- Protects the position sensor on the back of a robot's forearm motor from dust, splashes and knocks.
- Datum: the motor's rear face, on its axis.
- Motor: 90 mm square, its corners cut back by 16.6 mm; two M5 threads, 10 mm deep, at (26, 26) and (−26, −26).
- Sensor: 52 mm across, stands 25 mm out of the face, with a turning shaft in it. Nothing may touch either.
- Look: the robot's larger motors have oblong caps that overhang on one side. This one should match them, with its overhang toward −y.
- Colour: the robot's orange.
- No load but its own weight and knocks.
- It comes off with ordinary hex keys.
- Volume: 400 a year.

The cap is a shell with an even 3 mm wall, 94 mm wide, 155 mm long and 48 mm high. PC-ABS takes knocks and is coloured through, so it needs no paint. Every wall has draft in the same direction, and a plain two-plate mould without slides makes it.

The overhang reaches 63 mm past the motor's edge and is open on the motor's side. A rib at y −43.5 separates it from the rest of the cap. The rib lands just inside the edge of the motor's rear face, and rests there when the overhang is knocked. It is 1.8 mm thick at its root, thinner than the wall, to limit sink marks outside.

The outer walls and that rib alone would not keep dust and splashes off the sensor: each of the motor's cut corners leaves a gap of up to 15.6 mm square beside them. So a round rib of the same thickness stands about the sensor, 36 mm from the axis. The cuts stay at least 40 mm from the axis, so the round rib lands on the motor's face all the way round. It passes the sensor with 9 mm to spare. Where a screw's well stands in the way, the rib joins it on both sides.

The two screws sit at the bottom of deep wells, on 3 mm of plastic next to the motor. Short M5 screws then do, and tightening them cannot bend the roof. The wells pass the sensor with about 3 mm to spare. Inside corners have a 1.5 mm radius, except at the wells, which are drawn sharp at the roof, round their floors and where the round rib joins them. Before the mould is made, they need 1.5 mm at the roof, 0.5 mm at the rib and 0.5 mm round the floor, which still clears the screw's head.

CAD program (CadQuery, mm):

```python
"""Axis 4 cap. Covers the resolver of the axis 4 motor; its lower part, behind a rib, is a hood that is open toward the motor."""

import math
import cadquery as cq

DRAFT = 1.5
CAP_WALL = 3
CAP_ROOT = 1.5
CAP_WELL_WALL = 2
CLEARANCE = {3: 3.4, 4: 4.5, 5: 5.5, 6: 6.6, 8: 9, 10: 11, 12: 13.5}
COUNTERBORE = {4: 8, 5: 10, 6: 11, 8: 15, 10: 18, 12: 20}
WRIST_MOTOR_SQUARE = 90
MOTOR_REAR_SCREWS = [(26, 26), (-26, -26)]
AXIS4_CAP = ([(38, 38, 9), (-38, 38, 9), (-38, -99, 9), (38, -99, 9)], 48, MOTOR_REAR_SCREWS, 5, 3)  # outline, height, screws, size, seat
AXIS4_CAP_RIB = (-43.5, 1.8, 0.5)  # place, thickness at its root, draft
AXIS4_CAP_RING = 36  # radius of a like rib round the resolver; it lands inside the motor's cut corners, and keeps out what comes in by them
SLOPE = math.tan(math.radians(DRAFT))


def outline(circles, grow=0):
    """The face inside tangents and arcs round a list of corners."""
    (right, top, radius), _, (left, bottom, _), _ = circles
    radius += grow
    face = cq.Sketch().rect(right - left + 2 * radius, top - bottom + 2 * radius).vertices().fillet(radius)
    return cq.Workplane("XY", origin=((left + right) / 2, (bottom + top) / 2, 0)).placeSketch(face)


def boss(radius, start, end, at=((0, 0),), draft=DRAFT):
    """Round bosses that narrow from start to end."""
    tip = radius - abs(end - start) * math.tan(math.radians(draft))
    way = cq.Vector(0, 0, math.copysign(1, end - start))
    cone = cq.Solid.makeCone(radius, tip, abs(end - start), cq.Vector(0, 0, start), way)
    return cq.Workplane("XY").pushPoints(at).eachpoint(lambda loc: cone.moved(loc))


def axis_4_cap_rooms(corners, height):
    """The resolver's round room, and the space about it with the hood."""
    y, thick, draft = AXIS4_CAP_RIB
    half, top = thick / 2, height - CAP_WALL
    slope = math.tan(math.radians(draft))
    foot = half - top * slope

    rib = (
        cq.Workplane("YZ")
        .polyline([(y - foot, 0), (y + foot, 0), (y + half, top), (y - half, top)])
        .close()
        .extrude(WRIST_MOTOR_SQUARE / 2, both=True)
    )
    # the roots at the top, and the corners where the rib meets the side walls
    space = (
        outline(corners, -CAP_WALL)
        .extrude(top, taper=DRAFT)
        .cut(rib)
        .cut(boss(AXIS4_CAP_RING + half, top, 0, draft=draft))
        .edges()
        .filter(lambda e: e.Center().z > top - 0.01 or (e.Center().z > 1 and abs(e.Center().y - y) < thick))
        .fillet(CAP_ROOT)
    )
    resolver = (
        boss(AXIS4_CAP_RING - half - CAP_ROOT * slope, top, 0, draft=-draft)
        .faces(">Z")
        .edges()
        .fillet(CAP_ROOT)
    )
    return resolver, space


corners, height, screws, size, seat = AXIS4_CAP
resolver_room, space = axis_4_cap_rooms(corners, height)

well = COUNTERBORE[size] / 2 + (height - seat) * SLOPE
shell = (
    outline(corners)
    .extrude(height, taper=DRAFT)
    .faces(">Z")
    .edges()
    .fillet(CAP_ROOT + CAP_WALL)
    .cut(space)
    .cut(resolver_room)
    .union(boss(well + CAP_WELL_WALL, height - 1, 0, screws))
    .cut(boss(well, height, seat, screws))
    .cut(cq.Workplane("XY").pushPoints(screws).circle(CLEARANCE[size] / 2).extrude(seat))
)

result = shell
```
